This is the cylinder of a valve's air drive. Heights are from its lower face; angles are from +X, and the pilot valve is at 270 degrees.

- Below: a cover with a 104.9 mm spigot, 6 mm high, with an O-ring in its side, and two M6 threads on a 120 mm circle at 45 and 225 degrees. Four screw heads in 14 mm recesses on a 160 mm circle, at 45 degrees and every 90, must stay reachable.
- Piston: lip seal for a 105 mm bore. Its underside is at 8.5 mm and rises 38 mm; the seal sits 1.5 to 6.5 mm above it.
- Above, at 61 mm: a lid with two M8 screws on the 120 mm circle, at 135 and 315 degrees.
- Pilot valve: flat face 67.5 mm from the axis, 29 mm wide. M3 screws at x -10.5, height 37.5, and x 10.5, height 31. Its 3 mm outlet is at 12.5 mm, with a 4 x 1.5 O-ring.
- 7 bar, a million cycles, 80 °C; 1,500 a year.

The outline is the same at every height: a 115 mm round, four screw lobes and a pad 40 mm wide for the pilot valve. At 1,500 a year that pays for an extrusion die, so the barrel is sawn from a 6063 section, then bored and drilled. The bore is honed and greased for the seal.

Beside the M8 threads, 3.5 mm of wall carries 0.7 x 52.5 / 3.5 = 10.5 MPa. The lobes reach 68 mm from the axis, 5 mm short of the cover's screw recesses. The M6 heads are sunk 6.5 mm into the top, which leaves only 2 mm of wall to the bore. The seal stops at 53 mm, below that thin place, so it never sees pressure.

The outlet is at 12.5 mm, but the space under the shut piston lies between 6 and 8.5 mm. The air passage therefore slopes down 20 degrees and enters at about 7.4 mm. A 1.5 mm taper at the lower end leads the seals in.

The model, in CadQuery:

```python
"""Barrel. It is screwed down from above, so it lifts off the piston and its seal while the valve's closing spring stays caught under the cover."""

import cadquery as cq
from math import cos, hypot, radians, sin, tan

TAP_DRILL = {3: 2.5, 5: 4.2, 6: 5, 8: 6.8}
CLEAR = {3: 3.4, 6: 6.6, 8: 9}
TOP_Z = 201
TOP_T = 11
BONNET_Z = TOP_Z + TOP_T
BONNET_T = 15
CYLINDER_D = 105
SCREW = 8
BARREL_SCREW, BARREL_HEAD_BORE, BARREL_HEAD_DEPTH = 6, 11, 6.5  # under the lid
BARREL_D = 115
BARREL_H = 61
LOBE_PCD, LOBE_R, LOBE_BLEND = 120, 8, 4.5
PAD_W, PAD_REACH, PAD_ROUND = 40, 67.5, 3
LEAD_IN, LEAD_IN_L = 0.6, 1.5  # where a seal passes
LOBE_THREAD, LOBE_DRILL = 16, 20
SMALL_SCREW, SMALL_THREAD, SMALL_DRILL = 3, 8, 10
AIR_D, AIR_Z, AIR_SEAT_D, AIR_SEAT_DEPTH = 3, 12.5, 7, 1.1
AIR_SLOPE, AIR_L = 20, 18  # the passage falls to the room under the piston
BARREL_Z = BONNET_Z + BONNET_T
PILOT_Z = 229.5
PILOT_SCREWS = [(-10.5, 35), (10.5, 28.5)]


def on_circle(pcd, count=4, start=45):
    return [(pcd / 2 * cos(radians(start + 360 * k / count)), pcd / 2 * sin(radians(start + 360 * k / count))) for k in range(count)]


LOBES = on_circle(LOBE_PCD)
BARREL_HOLES, LID_HOLES = LOBES[0::2], LOBES[1::2]


def half_section(*corners):
    """Sketch to revolve about Z, from corners (diameter, z)."""
    return cq.Workplane("XZ").polyline([(d / 2, z) for d, z in corners]).close()


def tapped_hole(size, thread, drilled):
    """A blind tapped hole down from z = 0, ending in the drill's point."""
    core = TAP_DRILL[size]
    section = half_section((0, 0), (size, 0), (size, -thread), (core, -thread), (core, -drilled), (0, -drilled - core / 2 / tan(radians(70))))
    return section.revolve(360, (0, 0), (0, 1)).val()


def lobed_outline(blend=LOBE_BLEND):
    """The section of the barrel, with a pad for the pilot valve."""
    return (
        cq.Sketch()
        .circle(BARREL_D / 2)
        .push(LOBES)
        .circle(LOBE_R)
        .reset()
        .push([(0, -PAD_REACH / 2)])
        .rect(PAD_W, PAD_REACH)
        .reset()
        .clean()
        .vertices("<Y")
        .fillet(PAD_ROUND)
        .reset()
        .vertices()
        .filter(lambda v: abs(hypot(v.Center().x, v.Center().y) - BARREL_D / 2) < 0.01 and abs(v.Center().y) > 1)
        .fillet(blend)
        .reset()
    )


bore = half_section(
    (0, 0), (CYLINDER_D + 2 * LEAD_IN, 0), (CYLINDER_D, LEAD_IN_L), (CYLINDER_D, BARREL_H), (0, BARREL_H)
).revolve(360, (0, 0), (0, 1))
barrel = cq.Workplane("XY").placeSketch(lobed_outline()).extrude(BARREL_H).cut(bore)

lid_hole = tapped_hole(SCREW, LOBE_THREAD, LOBE_DRILL)
barrel = barrel.cut(
    cq.Workplane("XY", origin=(0, 0, BARREL_H))
    .pushPoints(LID_HOLES)
    .eachpoint(lambda loc: lid_hole.moved(loc), True)
)
barrel = (
    barrel.faces(">Z")
    .workplane(origin=(0, 0, BARREL_H))
    .pushPoints(BARREL_HOLES)
    .cboreHole(CLEAR[BARREL_SCREW], BARREL_HEAD_BORE, BARREL_HEAD_DEPTH)
)

pilot_hole = tapped_hole(SMALL_SCREW, SMALL_THREAD, SMALL_DRILL)
barrel = barrel.cut(
    cq.Workplane("XZ", origin=(0, -PAD_REACH, 0))
    .pushPoints([(x, PILOT_Z - BARREL_Z + z) for x, z in PILOT_SCREWS])
    .eachpoint(lambda loc: pilot_hole.moved(loc), True)
)

air_seat = cq.Workplane("XZ", origin=(0, -PAD_REACH, AIR_Z)).circle(AIR_SEAT_D / 2).extrude(-AIR_SEAT_DEPTH)
air_passage = (
    cq.Workplane(
        cq.Plane(
            origin=(0, -PAD_REACH + AIR_SEAT_DEPTH, AIR_Z),
            xDir=(1, 0, 0),
            normal=(0, cos(radians(AIR_SLOPE)), -sin(radians(AIR_SLOPE))),
        )
    )
    .circle(AIR_D / 2)
    .extrude(AIR_L, both=True)
)
barrel = barrel.cut(air_seat).cut(air_passage)

result = barrel
```
